- Fixed half of a hinge for a tilting camera plate; one stands at each side.
- Datum: hinge axis, x to the rear, y up.
- Stands on a 3 mm plate whose top is at y = -26.5. M3 screws come up through it at x = -2 and x = 11 and reach 5 mm into the lug.
- The hinge pin is a shoulder screw with an M4 thread, 6 mm of it in this part. The moving lug turns against the outer face.
- The camera plate's underside passes 8 mm above the axis when level. It tilts nose up, so its rear comes down, and must stop just past 30°.
- Load up to 95 N per lug.
- 80 a year.

Three threads and a rubbing face in a small part point to metal. I mill the lug from aluminium 6061-T6 and anodise it black. At 9.8 mm thick it holds all the pin's thread and leaves over 3 mm of metal on each side of the foot's M3 holes.

The profile does a second job. Its top slopes down to the rear at 31°, 8 mm from the axis, so the camera plate comes to lie flat on it just after the 30° setting. This makes the stop a broad face and saves a separate pin. The slope runs 14 mm, which also gives a foot 23 mm long under the hinge.

The foot's holes are threaded 7 mm deep, more than the 5 mm the screws use, and end well below the hinge hole. The lug is the same from both faces in use, so one part serves left and right.

The part in build123d (millimetres):

```python
"""Base lug. It lies flat: the pivot is the z axis, x points to the rear, y up"""

import functools
import math
from build123d import *

MID = 270  # middle plane between the rotors
PLATE = 3
BODY_IN = 35  # inner face of a body plate, from the middle plane
RIM_IN = BODY_IN + PLATE
M3_TAP, M3_DRILL, M4_TAP = 3, 2.5, 4
GEL_H = 4.5
DECK_Z = MID + RIM_IN
BASE_Z = DECK_Z + GEL_H
BASE_TOP = BASE_Z + PLATE
TILT_MAX = 30
PIVOT_Z = 342
PIVOT_DROP = 8
PIVOT_BOSS = 7
LUG_T = 9.8
BASE_LUG_SCREWS = (-2, 11)  # along x from the pivot
HEEL, TILT_STOP = 14, TILT_MAX + 1  # the lug reaches so far under the camera plate, and stops it at this angle, just past its last setting
LUG_THREAD, LUG_DRILLED = 7, 9


def outline(points):
    """A face inside straight lines through (x, y) or (x, y, radius of that corner)."""
    corners = []
    for before, here, after in zip(points[-1:] + points[:-1], points, points[1:] + points[:1]):
        p, r = Vector(*here[:2]), here[2] if len(here) > 2 else 0
        a, b = (Vector(*before[:2]) - p).normalized(), (Vector(*after[:2]) - p).normalized()
        half = math.radians(a.get_angle(b)) / 2
        reach = r / math.tan(half)
        corners.append((p + a * reach, p + (a + b).normalized() * (r / math.sin(half) - r) if r else None, p + b * reach))
    edges = []
    for (start, middle, end), following in zip(corners, corners[1:] + corners[:1]):
        if middle is not None:
            edges.append(Edge.make_three_point_arc(start, middle, end))
        if (following[0] - end).length > 1e-6:
            edges.append(Edge.make_line(end, following[0]))
    face = Face(Wire(edges))
    return face if face.normal_at().Z > 0 else -face


@functools.cache
def tapped_m3():
    """A blind M3 hole that goes down from z = 0."""
    point = LUG_DRILLED + M3_DRILL / 2 / math.tan(math.radians(59))
    with BuildPart() as hole:
        with BuildSketch(Plane.XZ):
            add(outline([(0, 0), (M3_TAP / 2, 0), (M3_TAP / 2, -LUG_THREAD), (M3_DRILL / 2, -LUG_THREAD), (M3_DRILL / 2, -LUG_DRILLED), (0, -point)]))
        revolve(axis=Axis.Z)
    return hole.part


BASE_LUG_DROP = PIVOT_Z - BASE_TOP

crown, heel = (Vector(along, PIVOT_DROP).rotate(Axis.Z, -TILT_STOP) for along in (0, HEEL))
with BuildPart() as lug:
    with BuildSketch():
        add(outline([(-PIVOT_BOSS, -BASE_LUG_DROP), (heel.X, -BASE_LUG_DROP), (heel.X, heel.Y, 1.5), (crown.X, crown.Y, 6), (-PIVOT_BOSS, crown.Y, 6.5)]))
        Circle(M4_TAP / 2, mode=Mode.SUBTRACT)
    extrude(amount=LUG_T)
    with Locations([Pos(x, -BASE_LUG_DROP, LUG_T / 2) * Rot(90, 0, 0) for x in BASE_LUG_SCREWS]):
        add(tapped_m3(), mode=Mode.SUBTRACT)

result = lug.part
```
